Drive carriers stand stacked in a server, and each must touch the next one electrically across its front, to keep radio noise in.

Datum: middle of the frame's lower front edge, 0.15 behind the bezel's rear face; y forward, z up (mm).

- The carrier above has a flat bare underside at z = 9.35 ±0.2, from y = 4.3 to 8. It slides in and out along y.
- The bezel's top is at z = 8. Pockets in it, 7.3 above the datum and open to the rear, give room to sink.
- Between bezel and frame there is a gap of 0.15, clamped by M2 screws at x = -35.5 and 27.4, z = 3.75.
- Through this gap pass 2 mm pegs at x = -30 and 35.5, z = 3.75, and 1.4 mm light pipes at x = 20 and 23.6, z = 5.1.
- Air needs the gap open below z = 2.2.
- Dry air, up to 70 °C; 200,000 a year.

One strip of stainless 301, 0.15 mm thick, fills the clamping gap and springs as well. Its leg is 76 mm wide, ends at z = 2.2 above the air's path, and is pierced for screws, pegs and pipes. The same screws hold it and earth it.

At the top the strip folds forward over the bezel into a spine with seven fingers, each 4.4 mm wide at 7.7 mm pitch. They rise at 15° toward the front and end in domes, so a passing carrier meets round metal and no edge.

The domes stand 9.67 mm high free. They are pressed down by 0.12 mm at the widest spacing and by 0.52 mm at the narrowest. Taken as a plain strip 5.4 mm long, a finger then sees 3 × 193,000 × 0.15 × 0.52 / (2 × 5.4²) = 774 MPa, which hard-rolled 301 bears. Contact over many swaps has to be tested.

The part is blanked as a flat comb, then folded and domed.

The model, in FreeCAD:

```python
"""Grounding spring."""

import FreeCAD as App
import Part
from FreeCAD import Vector
from math import cos, radians, sin, tan

drive_h = 7.5
mid_z = drive_h / 2
m2_clear = 2.2
lamp_xs, lamp_z, lamp_hole = (20, 23.6), 5.1, 1.7
peg_xs = (-30, 35.5)
frame_screw_xs = (-35.5, 27.4)
notch_z = 2.2
bezel_h = 8
foil_t = 0.15
foil_r, foil_w, foil_zs = 0.6, 62, (notch_z, 7.6)
leg_w, leg_top = 76, 6.5  # its leg is clamped between bezel and frame
spine_w = 54
spine_l = 3
bend_y = 0.8
fingers, finger_pitch, finger_w, finger_tilt = 7, 7.7, 4.4, 15
dome_reach, dome_d, dome_h = 3, 3.9, 1.1


def polar(centre, r, angle):
    return centre[0] + r * cos(radians(angle)), centre[1] + r * sin(radians(angle))


finger_xs = [(i - (fingers - 1) / 2) * finger_pitch for i in range(fingers)]
dome_y, dome_z = polar((spine_l, foil_zs[1]), dome_reach, finger_tilt)


def comb_slab():
    """The grounding spring's outline from above, as a slab."""
    z = foil_zs[0]
    height = 2 * bezel_h - z
    spine = Part.makeBox(spine_w, spine_l, height, Vector(-spine_w / 2, 0, z))
    parts = []
    for x in finger_xs:
        parts.append(Part.makeBox(finger_w, dome_y, height, Vector(x - finger_w / 2, 0, z)))
        parts.append(Part.makeCylinder(finger_w / 2, height, Vector(x, dome_y, z)))
    parts.append(Part.makeBox(foil_w, bend_y + 1, height, Vector(-foil_w / 2, -1, z)))
    return spine.multiFuse(parts).removeSplitter()


def spring_form(skin):
    """The solid that the grounding spring lies on (skin 0), or that it fills out (skin foil_t)."""
    root = spine_l - skin * tan(radians(finger_tilt / 2)), foil_zs[1] + skin
    end = polar(root, 3 * dome_reach, finger_tilt)
    dome_r = (dome_d**2 / 4 + dome_h**2) / (2 * dome_h)
    start, bend = (foil_t - skin, 0), (foil_t - skin, root[1])
    half_w = leg_w / 2 + 3
    section = Part.makePolygon(
        [Vector(-half_w, y, z) for y, z in (start, (end[0], 0), end, root, bend, start)]
    )
    form = Part.Face(section).extrude(Vector(2 * half_w, 0, 0))
    for (y, z), r in ((bend, foil_r + skin), (root, foil_r + foil_t - skin)):
        edges = [
            e
            for e in form.Edges
            if all(abs(v.Y - y) < 1e-5 and abs(v.Z - z) < 1e-5 for v in e.Vertexes)
        ]
        form = form.makeFillet(r, edges)
    centre = polar((dome_y, dome_z), dome_h - dome_r, 90 + finger_tilt)
    domes = [Part.makeSphere(dome_r + skin, Vector(x, *centre)) for x in finger_xs]
    return form.multiFuse(domes).removeSplitter()


pierced = True

leg = Part.makeBox(leg_w, foil_t, leg_top - foil_zs[0], Vector(-leg_w / 2, 0, foil_zs[0]))
spring = spring_form(foil_t).cut(spring_form(0)).common(comb_slab()).fuse(leg).removeSplitter()
if pierced:
    holes = [(x, mid_z, m2_clear) for x in peg_xs + frame_screw_xs]
    holes += [(x, lamp_z, lamp_hole) for x in lamp_xs]
    for x, z, d in holes:
        spring = spring.cut(Part.makeCylinder(d / 2, foil_t, Vector(x, 0, z), Vector(0, 1, 0)))

result = spring
Part.show(result)
```
